This gear raises the upper arm of a hand-driven toy arm. Its axis is a 3.175 mm square shaft that must turn independently inside it; a 12-tooth nylon pinion of 24 diametral pitch and 25 degrees pressure angle drives it from an axis 38.1 mm away, at 5:1. The arm's beam lies against one face, with snap pins at 12.7 and 25.4 mm from the axis on one line, made for 4.2 mm holes with a recess 5.4 mm wide and 1 mm deep at both ends through 6.15 mm, and a fixed plate faces the other side, 6.55 mm from the beam. It swings about 120 degrees, runs dry, carries up to 1.5 N m when a child forces it, and 100,000 are made a year.

The ratio and centre distance ask for 60 teeth on a 63.5 mm pitch circle. At 1.5 N m a tooth carries 1.5 / 0.03175 = 47 N, about 18 MPa over the 5 mm face with a form factor of 0.5. Acetal takes that and runs dry against nylon.

A sector would cover the swing, but a full wheel shrinks evenly and stays round. It is injection moulded with a 1.8 mm web and 1.8 mm of rim under the tooth roots. Six curved slots pierce the web.

The bore is round, 4.2 mm, so the square shaft turns inside it. The arm's torque goes through the two pins, of which the outer carries about 47 N. Each hole has a boss of the full 6.15 mm, so the snap pins seat as they do in a beam; the bosses repeat round the wheel. The gate sits in a 0.6 mm well in the hub, which keeps its scar off the neighbour.

The part in build123d (millimetres):

```python
"""Arm gear. A 60-tooth gear that is pinned to the upper arm."""

from functools import cache
from math import acos, cos, degrees, pi, radians, sin, sqrt, tan
from build123d import *

P = 12.7
LAYER = 6.35
PLAY = 0.2  # a beam is this much thinner than its layer, so that neighbours turn freely
T = LAYER - PLAY
HOLE = 4.2
SEAT, SEAT_DEPTH = 5.4, 1.0  # counterbore for a pin's flange or barb
MODULE = 25.4 / 24
PRESSURE_ANGLE, ADDENDUM, DEDENDUM, BACKLASH = 25, 0.9, 1.2, 0.15
BIG_GEAR = 60
GEAR_FACE, GEAR_RIM, GEAR_WEB, GEAR_HUB = 5.0, 1.8, 1.8, 7.6
GEAR_SLOT_R, GEAR_SLOT_W, GEAR_SLOT_ARC = 21.0, 2.0, 36
GATE_WELL, GATE_WELL_DEPTH, GATE_WELL_AT = 2.0, 0.6, 3.25  # keeps the gate's scar under a gear's running face


def polar(length, angle):
    return Vector(length * cos(radians(angle)), length * sin(radians(angle)))


LEAD = pi * MODULE


@cache
def pin_hole():
    with BuildPart() as tool:
        Cylinder(HOLE / 2, T)
        with Locations((0, 0, T / 2), (0, 0, -T / 2)):
            Cylinder(SEAT / 2, 2 * SEAT_DEPTH)
    return tool.part


def tooth_half_angle(teeth, radius):
    """Half the angle that an involute tooth takes up at this radius."""
    pitch, pressure = MODULE * teeth / 2, radians(PRESSURE_ANGLE)
    roll = acos(min(1, pitch * cos(pressure) / radius))
    return degrees((LEAD / 2 - BACKLASH) / (2 * pitch) + tan(pressure) - pressure - tan(roll) + roll)


@cache
def toothed(teeth):
    pitch = MODULE * teeth / 2
    root, tip = pitch - DEDENDUM, pitch + ADDENDUM
    low = max(root, pitch * cos(radians(PRESSURE_ANGLE)))
    left, right = ([polar(r, side * tooth_half_angle(teeth, r)) for r in (root, low, pitch, tip)] for side in (1, -1))
    with BuildLine() as tooth:
        for flank in (left, right):
            ThreePointArc(*flank[1:])
            if low > root:
                Line(*flank[:2])
        Line(right[-1], left[-1])
        Line(left[0], right[0].rotate(Axis.Z, 360 / teeth))
    return Face(Wire([Rot(0, 0, k * 360 / teeth) * edge for k in range(teeth) for edge in tooth.edges()]))


def with_gate_well(gear):
    """The gear, with a well for its gate in the hub's upper face."""
    with BuildPart() as body:
        add(gear)
        with Locations((GATE_WELL_AT, 0, T / 2)):
            Hole(GATE_WELL / 2, GATE_WELL_DEPTH)
    return body.part


teeth = BIG_GEAR
bore = pin_hole()

inside = MODULE * teeth / 2 - DEDENDUM - GEAR_RIM
holes = [polar(P, a) for a in range(0, 360, 90)] + [polar(P / sqrt(2), a) for a in range(45, 360, 90)]
holes += [polar(2 * P, a) for a in range(0, 360, 60) if teeth == BIG_GEAR]
with BuildPart() as gear:
    with BuildSketch(Plane.XZ):
        Rectangle(inside, GEAR_WEB, align=(Align.MIN, Align.CENTER))
        with Locations((inside, 0)):
            Rectangle(GEAR_RIM - 0.3, GEAR_FACE, align=(Align.MIN, Align.CENTER))
    revolve(axis=Axis.Z)
    if teeth == BIG_GEAR:
        with BuildSketch(), PolarLocations(0, 6, start_angle=30):
            SlotArc(CenterArc((0, 0), GEAR_SLOT_R, -GEAR_SLOT_ARC / 2, GEAR_SLOT_ARC), GEAR_SLOT_W)
        extrude(amount=T, both=True, mode=Mode.SUBTRACT)
    with Locations((0, 0), *holes):
        Cylinder(GEAR_HUB / 2, T)
    add([bore, *[Pos(hole) * pin_hole() for hole in holes]], mode=Mode.SUBTRACT)
    with BuildSketch(Plane.XY.offset(-GEAR_FACE / 2)):
        add(toothed(teeth))
        Circle(inside + GEAR_RIM - 0.3, mode=Mode.SUBTRACT)
    extrude(amount=GEAR_FACE)

result = with_gate_well(gear.part)
```
